Design the lower body shell of a folding camera quadcopter; it carries everything else. 200,000 a year, dry use. Datum: centreline, y toward the tail, z up from the front soles; mm.

- Four arms, 11.2 wide where they leave the body, fold 119° from open (31° ahead of square in front, behind it at the rear) about upright axes at (±22.9, -31.7) and (±24.9, 31.7). Root rings: bore 5.2, widened to 8 over the lowest 4 for the leads, outside 10, z 34.4 to 43.7 in front, 10.7 to 20 behind. Motor leads leave each ring low and pass inboard, under the spring.
- Beside each ring, 6.1 inboard of its axis, an upright leaf spring 18.6 x 4.5 x 0.3 pushes with up to 16 N.
- Top shell: seam at z 43.8 in front, rising from y -45 to 46.3 at the nose, and 20.1 behind, with a slope between y -11.2 and 3; spigots 3 (front) and 2.8 (rear) x 1.2 with screw pilots on the arm axes, more pilots at (±23.6, -48), in bosses that end at z 40.4.
- Battery, 28 x 11.4, underside z 10.7, enters from the tail to y -11.5; left lower edge bevelled 2. Its latch, underneath, is pressed by fingertip and catches at y 51.3.
- Battery connector, pin half: 7 wide, 4.6 long, 4.4 high, ahead of y -11.5, underside z 14.5; its flange, 10 wide and 0.9 thick, stands at y -13.4. It drops in from above and needs 0.25 of float each way, sideways and in height.
- Tray screws: (±16.1, -9 and 41.5), z 22.3.
- Camera unit: under the nose at z 33.1, screws (±15.8, -41.5). Its leads come up through a window 27 x 13.5, centred at y -37.1.
- Two 3 mm nose lamps.
- Receiver's aerial, 0.5 thick: leaves through the left wall at the seam, y -2.6.

One piece has to place four hinges, a battery and a camera, so I mould it in ABS, with walls of 0.95 to 1.15 mm and a 1.2 mm floor at two levels, one for each pair of arms.

Each hinge is a hollow post, 5.0 mm at its top in the 5.2 mm bore. A socket in the top takes the spigot, and a screw from below runs through it, so the post is held at both ends. The arm windows are cut to the swept path of the roots, so their edges are the stops; they lean 3 degrees because the mould halves shut there.

Slotted posts hold the leaf ends. The front ones stand tall and free, so a web ties them together and dips to pass the leads.

Rails guide the battery, and a wedge along the left corner matches its bevel and refuses it upside down. The latch catches behind a belly window, bevelled 0.7 mm for the fingertip. The lamp pockets face forward and need the mould's one slide.

The model, in CadQuery:

```python
"""Lower shell."""

import math
import cadquery as cq

WALL, FLOOR, SHELL_WALL, FLANK_WALL = 1.0, 1.2, 0.95, 1.15
DRAFT = 1.0
RIB_DRAFT = 0.6
SHUT_DRAFT = 3  # of a window's edges, where cavity and core shut on each other
INSIDE_R, ROOT_FILLET = 0.5, 0.3  # between walls, and at the foot of ribs and bosses
PLAY = 0.1
PILOT_D, PILOT_DEPTH, CLEAR_D, WELL_D = 1.1, 3.8, 1.6, 3.0
BOSS_D, POST_D, POST_FOOT = 3.2, 5.0, 1.0
SPIGOT_D = 3.0
SPIGOT_L = 1.2
FRONT_X, REAR_X, ROTOR_Y = 87, 89, 75.5
FRONT_Z, REAR_Z = 32, 8.3  # lower rims of the arms' motor pods, from which the arm's heights count
SWEEP = 31  # of each open arm, from square to the body
FOLD = 119
ARM_HALF = 5.6  # from here to WEB_X in the arm's own frame: origin on the rotor axis at the pod's rim, +x outboard, +y the side that folds against the body
ROOT_TOP = 11.7
ROOT_BOTTOM = 3.2
ELBOW = [(-66.7, ARM_HALF), (-73, 9.4)]
HEEL = (-69.5, -ARM_HALF)
PIVOT = (-77.5, 4.5)
RING_BOTTOM = 2.4
WEB_X = -67
NOSE = [(12, -70.2), (14.6, -68), (26.3, -60.8)]
NOSE_LEAN = [0.38, 0.3, 0.17]  # the fascia falls back by so much a millimetre down
SHOULDER = [(28.6, -19.8), (27.6, -17)]
WAIST = (21.2, -11.2)
TAIL_Y = 55.1
FLANK = [(20.9, 3), (19.9, 44.5), (16.7, 53.4), (15.2, TAIL_Y)]
LUG = [(29.7, 25.6), (31.1, 34.5), (30.4, 44.4), (18.5, 53.4)]
LUG_ROOT = (17, 20)
HULL_FRONT = -21.5
FRONT_SEAM, REAR_SEAM = FRONT_Z + ROOT_TOP + PLAY, REAR_Z + ROOT_TOP + PLAY
SEAM = [(-80, 47.3), (-45, FRONT_SEAM), (WAIST[1], FRONT_SEAM), (FLANK[0][1], REAR_SEAM), (65, REAR_SEAM)]  # y and z along the body; it rises toward the nose
FRONT_FLOOR, REAR_FLOOR = FRONT_Z + RING_BOTTOM - PLAY, REAR_Z + RING_BOTTOM - PLAY
CHIN = [(-72, 42.2), (-63, 36), (-58.5, 36), (-50, FRONT_FLOOR - FLOOR)]
LAMP_X, LAMP_Z, LAMP_SEAT, LAMP_HOLE = 21.2, 41, -58.7, 3.1
GRILLE_W, GRILLE_Z, GRILLE_PITCH, GRILLE_RIBS, GRILLE_FRAME = 18, 40.6, 1.1, 5, 0.6
NOSE_POST = (23.6, -48, 40.4)  # outboard of the camera's cheeks, where a driver passes them
LEAF_L = 18.6
LEAF_SPAN = 17
LEAF_BACK, LEAF_Z = 6.1, 7.15  # from the pivot, and over the pod's rim
TIE_BACK, TIE_H, TIE_RAMP = 6, 1.4, 3  # the web between the front seats: from the pivot, its height under the leads, and the run of its ends
ANTENNA_Y = -2.6
PACK_HALF = 14
PACK_FRONT = -11.5
PACK_H = 11.4
PACK_Z = REAR_FLOOR + PLAY
BAY_HALF, RAIL_H = PACK_HALF + 0.2, 3.2
PACK_KEY = 2
LATCH_Y = (45, 55)
SLIT = 1.0
BARB_L = 6.3
BARB_PLAY = 0.3
BELLY_WINDOW, WINDOW_BEVEL = (11.7, -8, LATCH_Y[0] + BARB_L + BARB_PLAY), 0.7  # half width, front and rear
CHARGER = (25.4, 11, 0.8)
CHARGER_Z = PACK_Z + 3
POWER_PLUG = (7, 4.6, 4.4)
PLUG_FLOAT = 0.25  # the pin half follows the pack by so much each way
POWER_Z = CHARGER_Z + CHARGER[2]
TRAY_Z = PACK_Z + PACK_H + 0.2
TRAY_POSTS = [(x, y) for x in (-16.1, 16.1) for y in (-9, 41.5)]
TILT_Y = -55.5
MOUNTS = [(x, 14) for x in (-15.8, 15.8)]
LEAD_WINDOW = (27, 13.5)
WINDOW_Y = 18.4


def tan(degrees):
    return math.tan(math.radians(degrees))


def both_sides(half):
    """A closed outline from its +x half, anticlockwise."""
    return [*half, *((-x, *rest) for x, *rest in reversed(half))]


def inset_outline(points, amounts):
    """Moves the sides of an outline inward, by one amount at each corner."""
    turn = math.copysign(1, sum(a[0] * b[1] - a[1] * b[0] for a, b in zip(points, points[1:] + points[:1])))
    moved = []
    for before, corner, after, amount in zip(points[-1:] + points, points, points[1:] + points[:1], amounts):
        a, b = ((cq.Vector(*q) - cq.Vector(*p)).normalized() for p, q in ((before, corner), (corner, after)))
        way = cq.Vector(-a.y - b.y, a.x + b.x) * (turn * amount / (1 + a.dot(b)))
        moved.append((corner[0] + way.x, corner[1] + way.y))
    return moved


def between(lower, z0, upper, z1):
    """The ruled solid between two level outlines."""
    wires = [cq.Wire.makePolygon([cq.Vector(x, y, z) for x, y in outline], close=True) for outline, z in ((lower, z0), (upper, z1))]
    return cq.Solid.makeLoft(wires, True)


def drafted(points, z0, z1, draft=RIB_DRAFT):
    """A prism that has this outline at z0 and narrows toward z1; a negative draft widens it."""
    return between(points, z0, inset_outline(points, [abs(z1 - z0) * tan(draft)] * len(points)), z1)


def rib(x0, x1, y0, y1, z0, z1, draft=RIB_DRAFT):
    return drafted([(x0, y0), (x1, y0), (x1, y1), (x0, y1)], z0, z1, draft)


def boss(at, d, z0, z1, draft=RIB_DRAFT):
    """A round boss or core pin that is d across at z0 and narrows toward z1; a negative draft widens it."""
    base, way, length = cq.Vector(*at, z0), cq.Vector(0, 0, math.copysign(1, z1 - z0)), abs(z1 - z0)
    if draft:
        return cq.Solid.makeCone(d / 2, d / 2 - length * tan(draft), length, base, way)
    return cq.Solid.makeCylinder(d / 2, length, base, way)


def screw_well(at, face, mouth):
    """Clearance hole and well for a screw that clamps one wall against the face at this height, driven from the mouth."""
    seat = face + math.copysign(WALL, mouth - face)
    return boss(at, WELL_D, seat, mouth, -RIB_DRAFT).fuse(boss(at, CLEAR_D, seat, face, 0))


def pilot(at, face, way):
    return boss(at, PILOT_D, face, face + way * PILOT_DEPTH, 0)


def side_profile(points, z, half=60):
    """All between a line of (y, z) points and the level z, across the body."""
    outline = [*points, (points[-1][0], z), (points[0][0], z)]
    return cq.Workplane("YZ", origin=(-half, 0, 0)).polyline(outline).close().extrude(2 * half).val()


def rounded(part, r, where, hollow=False):
    """The part with a fillet on each sharp ridge, or each inside corner if hollow, whose middle lies where asked. A room's ridges are its piece's inside corners."""
    solid, edges = part.Solids()[0], []
    for edge in solid.Edges():
        middle = edge.positionAt(0.5)
        if where(middle):
            faces = edge.ancestors(solid, "Face").Faces()
            first, second = faces[0].normalAt(middle), faces[-1].normalAt(middle)
            if first.getAngle(second) > math.radians(30) and solid.isInside(middle + (first - second) * 0.01) == hollow:
                edges.append(edge)
    return solid.fillet(r, edges)


def footed(solid, floor):
    """A rib or post that reaches into the floor at this height, with a fillet round its foot."""
    box, rim = solid.BoundingBox(), 2 * ROOT_FILLET
    plate = rib(box.xmin - rim, box.xmax + rim, box.ymin - rim, box.ymax + rim, floor, floor - rim, 0)
    return rounded(solid.fuse(plate), ROOT_FILLET, lambda at: abs(at.z - floor) < 0.01, hollow=True)


def group(*solids):
    return cq.Workplane().add(list(solids))


def turned(vector, degrees):
    c, s = math.cos(math.radians(degrees)), math.sin(math.radians(degrees))
    return cq.Vector(vector.x * c - vector.y * s, vector.x * s + vector.y * c)


def arm_point(point, side, end, fold=0):
    """Where a point of the arm's plan lies in the body: side 1 is left, end -1 the nose."""
    folded = cq.Vector(*PIVOT) + turned(cq.Vector(*point) - cq.Vector(*PIVOT), fold)
    swept = turned(folded, -SWEEP)
    return side * ((FRONT_X if end < 0 else REAR_X) + swept.x), end * (ROTOR_Y - swept.y)


CORNERS = [(1, -1), (-1, -1), (1, 1), (-1, 1)]


def seam_z(y):
    (y0, z0), (y1, z1) = next(pair for pair in zip(SEAM, SEAM[1:]) if y <= pair[1][0])
    return z0 + (z1 - z0) * (y - y0) / (y1 - y0)


def shell_wall(outline, inset, way, z0, z1, draft=DRAFT, lean=None, flank=WAIST[1]):
    """The solid inside a wall that passes through the outline at the seam and narrows upward (way 1) or downward (-1). From y = flank back it is thicker."""
    levels, insets = [], [inset * (FLANK_WALL / SHELL_WALL if y >= flank else 1) for x, y in outline]
    for z in (z0, z1):
        heights = [way * (z - seam_z(y)) for x, y in outline]
        leaning = [(x, y + (lean or {}).get(y, 0) * h) for (x, y), h in zip(outline, heights)]
        levels += [inset_outline(leaning, [wall + h * tan(draft) for wall, h in zip(insets, heights)]), z]
    return between(*levels)


def lug_outline(side):
    return [(side * x, y) for x, y in (LUG_ROOT, *LUG, (BAY_HALF, LUG[-1][1]), (BAY_HALF, LUG_ROOT[1]))]


def lug(side, inset, z, draft, cap=None):
    outline = lug_outline(side)
    way = math.copysign(1, z - REAR_SEAM)
    return drafted(inset_outline(outline, [inset - tan(draft)] * len(outline)), REAR_SEAM - way, z - way * (inset if cap is None else cap), draft)


def lower_skin(inset=0.0):
    """The lower shell as a solid that reaches past the seam; with an inset, the room inside."""
    inboard, floor = tuple(w + (w - s) * 0.6 for w, s in zip(WAIST, SHOULDER[1])), inset * FLOOR / SHELL_WALL
    hull = shell_wall(both_sides([(WAIST[0], HULL_FRONT - 0.1), WAIST, *FLANK]), inset, -1, REAR_FLOOR - FLOOR + floor, 47, flank=HULL_FRONT - 1)
    under_chin = side_profile([(y, z + floor * k) for (y, z), k in zip([*CHIN, (0, CHIN[-1][1])], (1.05, 1.05, 0.9, 1, 1))], REAR_SEAM)
    if not inset:  # a fillet where the nose's floor meets the hull
        under_chin = rounded(under_chin.cut(hull), INSIDE_R, lambda at: abs(at.x) < WAIST[0] and at.y > HULL_FRONT - 1 and at.z > FRONT_Z)
    nose = shell_wall(both_sides([*NOSE, *SHOULDER, inboard]), 1.06 * inset, -1, FRONT_FLOOR - 3, 48, lean={y: k for (x, y), k in zip(NOSE, NOSE_LEAN)})
    return (
        cq.Workplane(obj=nose)
        .cut(under_chin)
        .union(hull)
        .union(group(*(lug(side, inset, REAR_FLOOR - FLOOR, 2, floor) for side in (-1, 1))))
    )


def battery_mouth():
    """The opening in the tail."""
    return rib(-BAY_HALF, BAY_HALF, TAIL_Y - 3, TAIL_Y + 3, REAR_FLOOR, REAR_SEAM + 1, -SHUT_DRAFT)


def antenna_notch():
    return cq.Solid.makeBox(6, 1.4, 10, cq.Vector(WAIST[0] - 3, ANTENNA_Y - 0.7, seam_z(ANTENNA_Y) - 1.6))


def arm_window(side, end):
    """What the arm's root sweeps out of the wall; its two edges are the stops, which meet the root at its underside."""
    reach = (-48, ARM_HALF)
    path = [((HEEL[0] - 3, HEEL[1]), 0), ((reach[0], HEEL[1]), 0), (reach, FOLD / 2), (reach, FOLD), (ELBOW[0], FOLD), (ELBOW[1], FOLD), (PIVOT, 0)]
    floor = FRONT_FLOOR if end < 0 else REAR_FLOOR
    outline, under = [arm_point(point, side, end, fold) for point, fold in path], ROOT_BOTTOM - RING_BOTTOM + PLAY
    return drafted(inset_outline(outline, [under * tan(SHUT_DRAFT)] * len(outline)), floor, floor + 12, -SHUT_DRAFT)


def shell_screws():
    """Place, clamped face and floor of the six screws that close the body."""
    pivots = [(arm_point(PIVOT, side, end), *((FRONT_SEAM - SPIGOT_L, FRONT_FLOOR) if end < 0 else (REAR_SEAM - SPIGOT_L, REAR_FLOOR))) for side, end in CORNERS]
    return [*pivots, *(((side * NOSE_POST[0], NOSE_POST[1]), NOSE_POST[2], FRONT_FLOOR) for side in (-1, 1))]


def lamp_pocket(side):
    """The diamond-shaped hollow round a nose lamp, and the lamp's hole."""
    floor = LAMP_SEAT - WALL
    rims = [[(-2.3, floor, 0), (0, floor, -2.2), (2.2, floor, 0), (0, floor, 2.2)], [(-8.2, -68.5, 0.8), (-0.6, -68.5, -4.6), (6.6, -68.5, -0.4), (0.4, -68.5, 3.9)]]
    wires = [cq.Wire.makePolygon([cq.Vector(side * (LAMP_X + x), y, LAMP_Z + z) for x, y, z in rim], close=True) for rim in rims]
    hole = cq.Solid.makeCylinder(LAMP_HOLE / 2, WALL, cq.Vector(side * LAMP_X, floor, LAMP_Z), cq.Vector(0, 1, 0))
    return cq.Solid.makeLoft(wires, True).fuse(hole)


def fascia_y(z):
    return NOSE[0][1] + (seam_z(NOSE[0][1]) - z) * (NOSE_LEAN[0] + tan(DRAFT))


def leaf_seat(side, end, way):
    """The slotted post that takes one end of a detent's leaf."""
    x, y = arm_point(PIVOT, side, end)
    rim, floor = (FRONT_Z, FRONT_FLOOR) if end < 0 else (REAR_Z, REAR_FLOOR)
    back, near, stop = LEAF_BACK + PLAY / 2, LEAF_SPAN / 2, LEAF_L / 2 + PLAY
    block = lambda inboard, along, *heights: rib(*(x - side * v for v in inboard), *(y + way * v for v in along), *heights)
    post = block((back - SLIT - WALL, back + FLOOR), (near, stop + WALL), rim + ROOT_TOP, floor - 0.5, -RIB_DRAFT)
    if end < 0 or way > 0:  # the others stand in the flank
        post = footed(post, floor)
    return post.cut(block((back - SLIT, back), (near - 1, stop), rim + ROOT_TOP, rim + LEAF_Z, RIB_DRAFT))


def leaf_tie(side):
    """The web under a front leaf. It braces both seats against the thrust of the leaf's ends, and dips to let the motor's leads pass."""
    x, y = arm_point(PIVOT, side, -1)
    middle, near, top = x - side * TIE_BACK, LEAF_SPAN / 2, FRONT_Z + LEAF_Z - 0.3
    web = rib(middle - WALL / 2, middle + WALL / 2, y - near - WALL / 2, y + near + WALL / 2, top, FRONT_FLOOR - 0.5, -RIB_DRAFT)
    dip = both_sides([(near - TIE_RAMP, FRONT_FLOOR + TIE_H), (near, top)])
    return footed(web.cut(side_profile(sorted((y + along, z) for along, z in dip), top + 1)), FRONT_FLOOR)


def bay_key():
    """The wedge along the bay's left corner: the pack's bevel rides on it, and it stops a pack that is upside down at the mouth."""
    foot, rise = PACK_HALF - PACK_KEY, PACK_KEY + 0.5
    corners = [(foot - 0.2, REAR_FLOOR - 0.2), (foot + rise, REAR_FLOOR - 0.2), (foot + rise, REAR_FLOOR + rise)]
    return cq.Workplane("XZ", origin=(0, PACK_FRONT - 0.5, 0)).polyline(corners).close().extrude(-(TAIL_Y + 2 - PACK_FRONT)).val()


def bay_wall(x0, x1, y0, y1, top):
    return footed(rib(x0, x1, y0, y1, top, REAR_FLOOR - 0.5, -RIB_DRAFT), REAR_FLOOR)


skin = lower_skin()

# rails, front walls and posts of the battery bay
front, notch = PACK_FRONT - 0.15 - FLOOR, POWER_PLUG[0] / 2 + PLUG_FLOAT
bay = cq.Workplane(obj=bay_wall(-BAY_HALF - 0.5, BAY_HALF + 0.5, front, front + FLOOR, REAR_FLOOR + RAIL_H))
for side in (-1, 1):
    bay = bay.union(bay_wall(side * (BAY_HALF + 0.05), side * (BAY_HALF + 0.05 + FLANK_WALL), front, TAIL_Y - 0.6, REAR_FLOOR + RAIL_H))
for y in (front, front - 1.2 - FLOOR):  # the connector's flange drops between these two
    bay = bay.union(bay_wall(-6.5, 6.5, y, y + FLOOR, POWER_Z + POWER_PLUG[2] - 1))
bay = (
    bay.cut(rib(-notch, notch, front - 4, front + 2, POWER_Z - PLUG_FLOAT, TRAY_Z + 1, -RIB_DRAFT))
    .union(bay_key())
    .union(group(*(footed(boss(at, BOSS_D, TRAY_Z, REAR_FLOOR - 0.5, -RIB_DRAFT), REAR_FLOOR) for at in TRAY_POSTS)))
    .intersect(skin)
)

room = cq.Workplane(
    obj=rounded(
        lower_skin(SHELL_WALL).val(),
        INSIDE_R,
        lambda at: at.z < REAR_FLOOR + PLAY or LAMP_SEAT < at.y < WAIST[1] and at.z < CHIN[2][1],
    )
)
for side in (-1, 1):  # backing of the lamp pockets
    backing = [(LAMP_X - 9.5, -69), (LAMP_X + 7, -69), (LAMP_X + 7, LAMP_SEAT), (LAMP_X - 3, LAMP_SEAT)]
    room = room.cut(drafted([(side * x, y) for x, y in backing], 33, LAMP_Z + 3.9))
for side, end in CORNERS:  # the wall turns in where the open arm stops
    floor = FRONT_FLOOR if end < 0 else REAR_FLOOR
    stop = [(x, HEEL[1] - depth) for x, depth in ((HEEL[0] - 1, -0.3), (WEB_X + 4, -0.3), (WEB_X + 4, 1.4), (HEEL[0] - 1, 1.4))]
    room = room.cut(drafted([arm_point(point, side, end) for point in stop], floor + 11, floor - 0.5, -RIB_DRAFT))

shell = (
    skin.cut(group(side_profile(SEAM, 60), room.val(), battery_mouth(), antenna_notch()))
    .cut(group(*(arm_window(*corner) for corner in CORNERS), lamp_pocket(-1), lamp_pocket(1)))
    .union(bay)
)

# ribbed panel
for k in range(GRILLE_RIBS):
    z = GRILLE_Z + k * GRILLE_PITCH
    profile = [(fascia_y(z + up) - out, z + up) for out, up in ((0.35, -0.35), (-0.3, -0.45), (-0.3, 0.45), (0.35, 0.35))]
    shell = shell.union(cq.Workplane("YZ", origin=(-GRILLE_W / 2, 0, 0)).polyline(profile).close().extrude(GRILLE_W))
low, high = GRILLE_Z - 0.4, GRILLE_Z + (GRILLE_RIBS - 1) * GRILLE_PITCH + 0.4
for x in (-GRILLE_W / 2 - PLAY, GRILLE_W / 2 + PLAY - GRILLE_FRAME):  # the frame that closes its ends
    profile = [(fascia_y(z) - out, z) for out, z in ((0.35, low), (-0.3, low - PLAY), (-0.3, high + PLAY), (0.35, high))]
    shell = shell.union(cq.Workplane("YZ", origin=(x, 0, 0)).polyline(profile).close().extrude(GRILLE_FRAME))

shell = shell.union(group(*(leaf_seat(side, end, way) for side, end in CORNERS for way in (-1, 1))))
shell = shell.union(group(*(leaf_tie(side) for side in (-1, 1))))

# Hollow posts: the four pivots, each with a socket for its spigot, and two in the nose
for at, face, floor in shell_screws()[:4]:
    post = boss(at, POST_D, face + SPIGOT_L - PLAY, floor, -RIB_DRAFT)
    post = post.chamfer(0.3, None, [max(post.Edges(), key=lambda e: e.Center().z)])
    shell = shell.union(group(post, boss(at, POST_D + 2 * POST_FOOT, floor, floor + POST_FOOT, 45)))
    shell = shell.cut(boss(at, SPIGOT_D + PLAY, face, face + SPIGOT_L, -DRAFT))
for (x, y), face, floor in shell_screws()[4:]:
    shell = shell.union(
        group(
            boss((x, y), POST_D, face, floor - 0.5, -RIB_DRAFT),
            rib(x, x + math.copysign(2.8, x), y - 2, y + 1.4, face, floor - 0.5, -RIB_DRAFT),
        )
    )
shell = shell.cut(group(*(screw_well(at, face, floor - FLOOR) for at, face, floor in shell_screws())))

# Bosses and lead window for the camera unit, window under the battery
for x, y in MOUNTS:
    shell = shell.union(boss((x, TILT_Y + y), BOSS_D, FRONT_FLOOR, FRONT_FLOOR + PILOT_DEPTH))
    shell = shell.cut(pilot((x, TILT_Y + y), FRONT_FLOOR - FLOOR, 1))
shell = shell.cut(group(*(pilot(at, TRAY_Z, -1) for at in TRAY_POSTS)))
shell = shell.cut(
    cq.Workplane("XY", origin=(0, TILT_Y + WINDOW_Y, FRONT_FLOOR)).rect(*LEAD_WINDOW).extrude(-FLOOR).edges("|Z").fillet(2)
)
half, start, stop = BELLY_WINDOW
for grow, depth, taper in ((0, FLOOR, 0), (WINDOW_BEVEL, WINDOW_BEVEL + PLAY, 45)):  # bevelled for a fingertip
    window = cq.Sketch().rect(2 * (half + grow), stop - start + 2 * grow).vertices().fillet(1 + grow).reset()
    shell = shell.cut(
        cq.Workplane("XY", origin=(0, (start + stop) / 2, REAR_FLOOR - FLOOR)).placeSketch(window).extrude(depth, taper=taper)
    )

result = shell
```
